In each lifting post of a pallet robot, a nut climbs a 26 mm lead screw and must push up a flat head plate whose underside is 204 mm above the nut's flange. The flange is 62 mm across and takes four M6 x 20 screws from below, on a 51 mm circle, through 10 mm of steel. The nut's body, 40 mm across, stands 41 mm above the flange. The head plate is 10 mm thick and takes four countersunk M4 x 20 screws on a 44 mm circle. The screw runs up inside. If the lift is driven into an end stop, the post pushes or pulls with 5 kN. A guide beside it takes the side forces. 600 a year.

A hollow column fits over the screw, and its wall is sized by the threads in its ends more than by the load. It is turned from thick 6061-T6 tube, whose 36 mm bore stays as bought and clears the screw by 5 mm all round.

Above the foot it is 52 mm across. The 8 mm wall leaves 2 mm on each side of the M4 threads. Round the nut's body the wall is down to 6 mm, and 5 kN on the 870 mm² there is only 6 MPa. The foot widens to 62 mm to match the nut's flange and holds the M6 threads, then tapers into the column. Its bore is opened to 40 mm for 43 mm, so the nut's body centres the tube and does not touch bottom.

Pulling at 5 kN puts about 140 MPa in each M4 screw. The screws reach 10 mm into the aluminium, 2.5 diameters.

CAD program (build123d, mm):

```python
"""Push tube."""

import math
from build123d import *

BEAM_Z = 326
RAISED = 10
NUT_D, NUT_L, NUT_FLANGE, NUT_FLANGE_T, NUT_Z = 40, 51, 62, 10, 92 + RAISED  # a flanged steel nut, lined with bronze
NUT_PCD, TUBE_D, TUBE_BORE, TUBE_FOOT, TUBE_TOP, TUBE_PCD = 51, 52, 36, 14, 13, 44
HEAD_T = 10


def sin(angle):
    return math.sin(math.radians(angle))


def cos(angle):
    return math.cos(math.radians(angle))


def ring(diameter, count, first=0):
    """Points on a bolt circle."""
    return [(diameter / 2 * cos(first + 360 * k / count), diameter / 2 * sin(first + 360 * k / count)) for k in range(count)]


def outline(points, radius=0):
    """A polygon with rounded corners."""
    if sum(a[0] * b[1] - a[1] * b[0] for a, b in zip(points, [*points[1:], points[0]])) < 0:
        points = points[::-1]
    with BuildSketch() as shape:
        Polygon(*points, align=None)
        if radius:
            fillet(shape.vertices(), radius)
    return shape.sketch


def turned(profile):
    """A round body from its half section, (radius, z) by corners."""
    with BuildPart() as part:
        with BuildSketch(Plane.XZ):
            add(outline(profile))
        revolve(axis=Axis.Z)
    return part.part


def rod(diameter, z0, z1, x=0, y=0):
    return Pos(x, y, min(z0, z1)) * Solid.make_cylinder(diameter / 2, abs(z1 - z0))


HEAD_Z = BEAM_Z - HEAD_T
TUBE_Z = NUT_Z + NUT_FLANGE_T
NUT_BOLTS = ring(NUT_PCD, 4, 45)
TUBE_BOLTS = ring(TUBE_PCD, 4, 45)
TUBE_L, NUT_SEAT = HEAD_Z - TUBE_Z, NUT_L - NUT_FLANGE_T + 2
TUBE_PROFILE = [(NUT_D / 2 + 0.5, 0), (NUT_FLANGE / 2 - 0.5, 0), (NUT_FLANGE / 2, 0.5), (NUT_FLANGE / 2, TUBE_FOOT + 6), (TUBE_D / 2, TUBE_FOOT + 11), (TUBE_D / 2, TUBE_L - 0.5), (TUBE_D / 2 - 0.5, TUBE_L),
                (TUBE_BORE / 2, TUBE_L), (TUBE_BORE / 2, NUT_SEAT + 2), (NUT_D / 2, NUT_SEAT), (NUT_D / 2, 0.5)]

with BuildPart() as tube:
    add(turned(TUBE_PROFILE))
    add([rod(6, 0, TUBE_FOOT, *bolt) for bolt in NUT_BOLTS], mode=Mode.SUBTRACT)
    add([rod(4, TUBE_L - TUBE_TOP, TUBE_L, *bolt) for bolt in TUBE_BOLTS], mode=Mode.SUBTRACT)

result = tube.part
```
